Please design the hub that joins two folding blades to a drone motor. Datum: the motor's top face and shaft axis.

The 8 mm shaft stands 5.5 mm proud, with four M3 threads round it on a 12 x 23 mm rectangle. Each blade has a root 4.5 mm thick and 15 mm wide with a 5.1 mm eye. A 1.5 mm wave spring lies under the root and a 1 mm washer over it. A 2 mm strap on top has two 5 mm holes, 42 mm apart. The pivots are shoulder screws, 5 mm on the shoulder and M4 below.

The hub turns at up to 6,160 rpm with 1.7 N m, and each blade then pulls outward with 1,100 N. Blades must swing a little over 90 degrees each way, and no further. Make 800 a year.

The blades' pull decides this part. A screw held only by its thread would bend, so each pivot is seated at both ends: in the strap, and in a 5 mm recess 1 mm deep in the hub. Half the pull on that recess is 550 / (5 x 1) = 110 MPa, which 7075-T6 bears with a wide margin.

The base is 5 mm thick, with round ends of 8 mm radius about the pivots and two ears for the four M3 screws. An 8 mm bore centres it on the shaft. M4 threads under the recesses take the screws.

A block 7 mm high carries the strap, just the height of spring, root and washer. It measures 26.4 x 14 mm. That clears the round root by 0.3 mm, and its corners stop the blade at 92 degrees. Everything is milled from solid, tumbled and anodised.

The part in FreeCAD (millimetres):

```python
"""Propeller hub."""

import FreeCAD as App
import Part
from FreeCAD import Vector

CLEAR = {3: 3.4, 4: 4.5, 5: 5.5}
LEAD_IN = 0.4
SHAFT_D = 8
PIVOT_R = 21
HUB_END_R = 8
HUB_T = 5
HUB_BLOCK = (26.4, 14)
HUB_SCREWS = (12, 23)
HUB_EAR_R = 4
PIVOT_D = 5
PIVOT_SINK = 1
WASHER_T = 1
WAVE_T = 1.5
BLADE_ROOT_T = 4.5
HUB_GAP = WAVE_T + BLADE_ROOT_T + WASHER_T


def corners(x, y):
    return [(sx * x / 2, sy * y / 2) for sx in (-1, 1) for sy in (-1, 1)]


def near(shape, points):
    """The edges of the shape whose centres lie over the points."""
    return [
        e for e in shape.Edges
        if any(abs(e.CenterOfMass.x - x) < 0.01 and abs(e.CenterOfMass.y - y) < 0.01 for x, y in points)
    ]


ears = (HUB_SCREWS[0] + 2 * HUB_EAR_R, HUB_SCREWS[1] + 2 * HUB_EAR_R)

slot = Part.Wire([
    Part.LineSegment(Vector(-PIVOT_R, -HUB_END_R, 0), Vector(PIVOT_R, -HUB_END_R, 0)).toShape(),
    Part.Arc(
        Vector(PIVOT_R, -HUB_END_R, 0), Vector(PIVOT_R + HUB_END_R, 0, 0), Vector(PIVOT_R, HUB_END_R, 0)
    ).toShape(),
    Part.LineSegment(Vector(PIVOT_R, HUB_END_R, 0), Vector(-PIVOT_R, HUB_END_R, 0)).toShape(),
    Part.Arc(
        Vector(-PIVOT_R, HUB_END_R, 0), Vector(-PIVOT_R - HUB_END_R, 0, 0), Vector(-PIVOT_R, -HUB_END_R, 0)
    ).toShape(),
])
hub = Part.Face(slot).extrude(Vector(0, 0, HUB_T))
plate = Part.makeBox(ears[0], ears[1], HUB_T, Vector(-ears[0] / 2, -ears[1] / 2, 0))
plate = plate.makeFillet(HUB_EAR_R, near(plate, corners(*ears)))
hub = hub.fuse(plate).removeSplitter()
hub = hub.makeFillet(3.2, near(hub, corners(ears[0], 2 * HUB_END_R)))

block = Part.makeBox(
    HUB_BLOCK[0], HUB_BLOCK[1], HUB_GAP, Vector(-HUB_BLOCK[0] / 2, -HUB_BLOCK[1] / 2, HUB_T)
)  # its corners stop the blades
hub = hub.fuse(block).removeSplitter()

hub = hub.cut(Part.makeCylinder(SHAFT_D / 2, HUB_T + HUB_GAP))
hub = hub.cut(Part.makeCone(SHAFT_D / 2 + LEAD_IN, SHAFT_D / 2, LEAD_IN))
for x, y in corners(*HUB_SCREWS):
    hub = hub.cut(Part.makeCylinder(CLEAR[3] / 2, HUB_T, Vector(x, y, 0)))
for side in (-1, 1):  # with the strap, these seats hold each pivot at both ends against 1100 N
    hub = hub.cut(Part.makeCylinder(2, HUB_T, Vector(side * PIVOT_R, 0, 0)))
    hub = hub.cut(Part.makeCylinder(PIVOT_D / 2, PIVOT_SINK, Vector(side * PIVOT_R, 0, HUB_T - PIVOT_SINK)))

result = hub
Part.show(result)
```
